Below the chest of a talking robot, a black inlay lets the loudspeaker's sound out through the white cover.

1. It is glued into a recess 1.3 mm deep. The recess is 116 mm wide at the bottom, 68 at the top and 30 high, with 1.5 mm corners. Origin: the middle of its lower edge.
2. The recess follows the chest's curve, which falls back about 9 mm from the middle to the lower corners.
3. The loudspeaker's 42 mm cone is centred behind it at x = 0, z = 15. It takes 5 W.
4. The cover behind will be cut with the same openings that you choose.
5. Fingers will touch it, so it must not bend or catch.
6. 40 a year, for dry rooms.

A thin plate that bends with the chest could be pressed from sheet, but that needs a tool for 40 pieces. Printed in resin it comes out in its curve, and is sanded and painted black.

It is 1.4 mm thick: 0.1 mm is left for glue, and the face stands 0.2 mm above the cover, so the edge reads as a clean step. A 0.3 mm gap runs all round.

Sound passes through eight upright slots, 3 mm wide and 15 mm long, at 8 mm spacing. All eight open about 345 mm². The outer two lie beside the cone, and the six in front of it open about 260 mm². The 5 mm bars between them are backed by the cover, which has the same slots, so a finger can't push them in. At least 7 mm of plain border stays above and below for the glue.

CAD program (CadQuery, mm):

```python
"""Speaker grille, drawn in its place on the robot: z counts from the floor, y from the waist's axis, and the front faces -y.
The brief's origin, the middle of the recess's lower edge, lies at x = 0, y = about -90, z = 1277."""

import math
import cadquery as cq

SEAM = 0.3
GLUE = 0.1
BOTH = (1, -1)


def flowing(rows):
    """A function from 0..1 to a row, on curves that pass through the rows and never overshoot them."""
    steps = [math.hypot(b[0] - a[0], max(abs(v - u) for u, v in zip(a[1:4], b[1:4]))) for a, b in zip(rows, rows[1:])]
    rates = [[(v - u) / h for u, v in zip(a, b)] for a, b, h in zip(rows, rows[1:], steps)]
    slopes = [rates[0], *([2 * p * q / (p + q) if p * q > 0 else 0 for p, q in zip(a, b)] for a, b in zip(rates, rates[1:])), rates[-1]]
    starts = [sum(steps[:k]) for k in range(len(steps) + 1)]

    def row(f):
        k = max([0, *(i for i in range(len(steps)) if starts[i] <= f * starts[-1])])
        h = steps[k]
        t = (f * starts[-1] - starts[k]) / h
        return [(1 + 2 * t) * (1 - t) ** 2 * a + t * (1 - t) ** 2 * h * p + t * t * (3 - 2 * t) * b + t * t * (t - 1) * h * q for a, b, p, q in zip(rows[k], rows[k + 1], slopes[k], slopes[k + 1])]

    return row


def surface(rows, relief, crowd):
    """Points of a body through rows (z, half width, y0, y1, fullness): f runs up it, t round it from the front (0) to the back (1 or -1)."""
    row = flowing(rows)

    def point(f, t, inset=0):
        if inset:
            normal = (point(f, t + 0.004) - point(f, t - 0.004)).cross(point(f + 0.006, t) - point(f - 0.006, t)).normalized()
            return point(f, t) - normal * inset
        z, w, y0, y1, n = row(f)
        turn = math.pi * t - crowd * math.sin(math.pi * t)
        u, v = math.sin(turn), -math.cos(turn)
        r = (abs(u) ** n + abs(v) ** n) ** (-1 / n)
        return relief(cq.Vector(w * u * r, (y0 + y1 + (y1 - y0) * v * r) / 2, z), turn)

    return point


def sculpt(rows, inset, relief, levels, around, crowd):
    """The loft through rows, set in by inset along its normals."""
    point, wires = surface(rows, relief, crowd), []
    for k in range(levels):
        f = k / (levels - 1)
        ring = [point(f, j / around, inset) for j in range(-around, around)]
        if k in (0, levels - 1):
            level = sum(p.z for p in ring) / len(ring)
            ring = [cq.Vector(p.x, p.y, level) for p in ring]
        ring += ring[:2]
        back, front = [(ring[j + 1] - ring[j - 1]) * (2 / 3) - (ring[(j + 2) % (2 * around)] - ring[j - 2]) * (1 / 12) for j in (2 * around, around)]
        halves = ((ring[: around + 1], (back, front)), (ring[around:-1], (front, back)))
        wires.append(
            cq.Wire.assembleEdges(
                [cq.Edge.makeSpline(points, tangents=ways, parameters=list(range(around + 1)), scale=False) for points, ways in halves]
            )
        )
    return cq.Workplane(obj=cq.Solid.makeLoft(wires))


# Rows (z, half width, y0, y1, fullness) of a body that is symmetric about x = 0
CHEST_ROWS = (
    (1270, 113, -89, 82, 2.3), (1310, 116, -91, 87, 2.4), (1345, 123, -91, 93, 2.5), (1390, 125, -88, 100, 2.6), (1440, 120, -77, 104, 3.1),
    (1480, 115, -62, 101, 4.2), (1508, 115, -46, 93, 4.4), (1527, 109, -28, 81, 3.4), (1539, 78, -14, 69, 2.5), (1547, 30, 6, 44, 2),
)
BUST = {"x": 63, "z": 1383, "r": 62, "below": 52, "above": 78, "high": 36}


def bust(p, turn):
    """Raises the breasts on the front of the chest."""
    high = (p.z - BUST["z"]) / (BUST["above"] if p.z > BUST["z"] else BUST["below"])
    rises = [1 - ((p.x - s * BUST["x"]) / BUST["r"]) ** 2 - high**2 for s in BOTH]
    soft = sum(rise + math.hypot(rise, 0.2) for rise in rises) / 2
    return p - cq.Vector(0, BUST["high"] * soft * (1.45 - 0.45 * soft) * min(max(3 * math.cos(turn), 0), 1), 0)


def chest_body(inset=0):
    return sculpt(CHEST_ROWS, inset, bust, 44, 26, 0.4)


INLAY_DEPTH = 1.3
INLAY_PROUD = 0.2

GRILLE = [(58, 1277), (34, 1307), (-34, 1307), (-58, 1277)]
CORNER = 1.5

front_patch = (
    cq.Workplane("XZ", origin=(0, -5, 0))
    .polyline(GRILLE)
    .close()
    .offset2D(-SEAM)
    .extrude(155)
    .edges("|Y")
    .fillet(CORNER - SEAM)
)

grille_slots = (
    cq.Workplane("XZ", origin=(0, -30, 0))
    .pushPoints([(x, 1292) for x in range(-28, 29, 8)])
    .slot2D(15, 3, 90)
    .extrude(130)
)

# The piece that fills a recess in the chest
grille = (
    front_patch
    .intersect(chest_body(-INLAY_PROUD))
    .cut(chest_body(INLAY_DEPTH - GLUE))
    .cut(grille_slots)
)

result = grille
```
